An epoxy column for a 24 kV breaker can't face sun and dirty rain bare, and this part is its weather skin, which must give at least 600 mm of surface path from the live 25 mm stem at the top to the earthed foot. Measured up from the top of the column's 164 mm square foot, the epoxy is 128 mm in diameter to 341 mm, then 122 mm from 347 mm to its top at 561 mm, and a horizontal neck of 66 mm diameter leaves rearward at 286 mm and ends 126 mm from the axis, where a transformer begins. Nothing may reach more than 120 mm from the axis except along the neck, no moisture may creep between skin and epoxy, and 1800 are wanted a year.

Silicone sheds water and stands sunlight and surface discharge. It doesn't stick to cured epoxy or to metal by itself, so column and stem are degreased and coated with a silane primer before it is injected over them; it then bonds as it cures, and leaves no gap for moisture. The skin is 4 mm thick on the column and 3 mm on the neck.

Fifteen sheds at 30 mm pitch lengthen the path. The bare height is 565 mm; each shed adds some 45 to 60 mm, so the whole comes to over 1300 mm. Wide and narrow sheds alternate, up to 204 mm across, so that water dripping from one rim doesn't bridge to the next. Their upper faces slope to drain.

At the height of the neck the sheds give way to six upright fins, 3.5 mm thick. They point the way the mould's halves open, so they release without slides. Three small sheds ring the neck itself. Roots are blended and rims rounded, which helps the rubber fill and leave the mould.

CAD program (build123d, mm):

```python
"""Pole jacket; z = 243 is the top of the column's foot, and +y points to the rear."""

from functools import cache
from math import asin, atan2, cos, degrees, dist, hypot, radians, sin
from build123d import *

def polar(centre, radius, angle):
    return (centre[0] + radius * cos(radians(angle)), centre[1] + radius * sin(radians(angle)))


def heading(start, end):
    return degrees(atan2(end[1] - start[1], end[0] - start[0]))


ZERO = (0, 0)
SIDES = (-1, 1)
BOX_H = 209
POLE_SHED = (3, 6, 1.5, 4)
NECK_SHED = (2.5, 2.5, 1.25, 1.5)
POLE_FOOT, POLE_FOOT_R, POLE_FOOT_EDGE, POLE_FOOT_TOP, POLE_TOP, POLE_DOME = 164, 24, 4, 243, 808, 22
CORE_LOW, CORE_HIGH, SHED_PITCH, WAIST = 68, 65, 30, (470, 590)
LOW_SHEDS = [(WAIST[0] - SHED_PITCH * k, (96, 102)[k % 2]) for k in range(7, -1, -1)]
HIGH_SHEDS = [(WAIST[1] + SHED_PITCH * k, (95, 101)[k % 2]) for k in range(7)]
WAIST_FINS = [(-30, 82), (0, 88), (30, 82)]  # place along y, half width
FIN_T, FIN_BOW, FIN_BLEND = 3.5, 3, 5
SEAM = (0.8, 0.8)  # the ridge that the mould's halves leave down the front
LINE_Z, NECK_R, NECK_END, NECK_SHEDS = 529, 36, 126, [(92, 47), (105, 47), (118, 47)]
SKIN = 4
SPIGOT_R, SPIGOT_END = 30, 266
STEM_D = 25


def outline(points, plane=Plane.XY):
    """A polygon; a third number in a point rounds that corner, or chamfers it if negative."""
    with BuildSketch() as sketch:
        turning = sum(a[0] * b[1] - a[1] * b[0] for a, b in zip(points, [*points[1:], points[0]]))
        Polygon(*[p[:2] for p in points][::1 if turning > 0 else -1], align=None)
        for edge in sorted({p[2] for p in points if p[2:]} - {0}):
            eased = [v for v in sketch.vertices() if any(p[2:] == (edge,) and dist(p[:2], (v.X, v.Y)) < 1e-4 for p in points)]
            fillet(eased, edge) if edge > 0 else chamfer(eased, -edge)
    return plane * sketch.sketch


def contour(points):
    """Half the section of a round piece, as (radius, z)."""
    return outline(points, Plane.XZ)


def oblong(width, height, radius=0, at=ZERO, plane=Plane.XY):
    with BuildSketch() as sketch:
        with Locations(at):
            RectangleRounded(width, height, radius) if radius else Rectangle(width, height)
    return plane * sketch.sketch


def shed_rim(low, high, centre, radius):
    """The corner in which a shed's flanks meet, rounded about that centre."""
    under, over = (heading(root, centre) + s * degrees(asin(radius / dist(root, centre))) for root, s in zip((low, high), SIDES))
    return (*polar(centre, radius / sin(radians(under - over) / 2), (under + over) / 2), radius)


def sheds(core, rows, under, over, rim, blend):
    """The points of a row of sheds, each (z, radius); core is a radius, or one for each stretch between sheds."""
    cores, points = core if isinstance(core, list) else [core] * (len(rows) + 1), []
    for (z, r), below, above in zip(rows, cores, cores[1:]):
        low, high = (below, z - under), (above, z + over)
        points += [(*low, blend), shed_rim(low, high, (r - rim, z), rim), (*high, blend)]
    return points


def level(z):
    return Plane.XY.offset(z)


def upright(y):
    """The plane of (x, z) at that y; it faces the front."""
    return Plane.XZ.offset(-y)


CUT = dict(mode=Mode.SUBTRACT)


def along_line(points):
    """Half the section of something round about the neck's axis, from points (radius, y)."""
    return outline(points, level(LINE_Z))


LINE_AXIS = Axis((0, 0, LINE_Z), (0, 1, 0))


@cache
def pole_solid():
    """The resin's outside."""
    with BuildPart() as solid:
        extrude(oblong(POLE_FOOT, POLE_FOOT, POLE_FOOT_R, plane=level(BOX_H)), POLE_FOOT_TOP - BOX_H)
        fillet(solid.edges().group_by(Axis.Z)[-1], POLE_FOOT_EDGE)
        revolve(contour([(0, BOX_H), (CORE_LOW - SKIN, BOX_H), (CORE_LOW - SKIN, WAIST[1] - 6), (CORE_HIGH - SKIN, WAIST[1]),
                         (CORE_HIGH - SKIN, POLE_TOP - SKIN, POLE_DOME - SKIN), (0, POLE_TOP - SKIN)]))
        revolve(along_line([(0, 0), (NECK_R - 3, 0), (NECK_R - 3, NECK_END), (SPIGOT_R, NECK_END), (SPIGOT_R, SPIGOT_END, 2), (0, SPIGOT_END)]), LINE_AXIS)
    return solid.part


cores = [CORE_LOW] * (len(LOW_SHEDS) + 1) + [CORE_HIGH] * len(HIGH_SHEDS)
with BuildPart() as jacket:
    revolve(contour([(STEM_D / 2, POLE_FOOT_TOP), (CORE_LOW + 5, POLE_FOOT_TOP), (CORE_LOW, POLE_FOOT_TOP + 6),
                     *sheds(cores, LOW_SHEDS + HIGH_SHEDS, *POLE_SHED), (CORE_HIGH, POLE_TOP, POLE_DOME), (STEM_D / 2, POLE_TOP)]))
    with BuildSketch(level(WAIST[0])) as waist:
        Circle(CORE_LOW)
        for y, half in WAIST_FINS:
            add(oblong(2 * (half - 2 * FIN_BOW), FIN_T, at=(0, y)))
        fillet([v for v in waist.vertices() if abs(hypot(v.X, v.Y) - CORE_LOW) < 1e-4], FIN_BLEND)
    extrude(amount=WAIST[1] - WAIST[0])
    for core, low, high in ((CORE_LOW, POLE_FOOT_TOP, WAIST[1]), (CORE_HIGH, WAIST[1], HIGH_SHEDS[-1][0])):
        extrude(oblong(*SEAM, at=(0, -core), plane=level(low)), high - low)
    for y, half in WAIST_FINS:
        with BuildSketch(upright(y)):
            with BuildLine():
                for s, z in zip(SIDES, WAIST):
                    ThreePointArc((s * (half - FIN_BOW), WAIST[0]), (s * half, sum(WAIST) / 2), (s * (half - FIN_BOW), WAIST[1]))
                    Line((FIN_BOW - half, z), (half - FIN_BOW, z))
            make_face()
        extrude(amount=FIN_T / 2, both=True)
    revolve(along_line([(0, 40), (NECK_R, 40), *sheds(NECK_R, NECK_SHEDS, *NECK_SHED), (NECK_R, NECK_END), (0, NECK_END)]), LINE_AXIS)
    add(pole_solid(), **CUT)

result = jacket.part
```
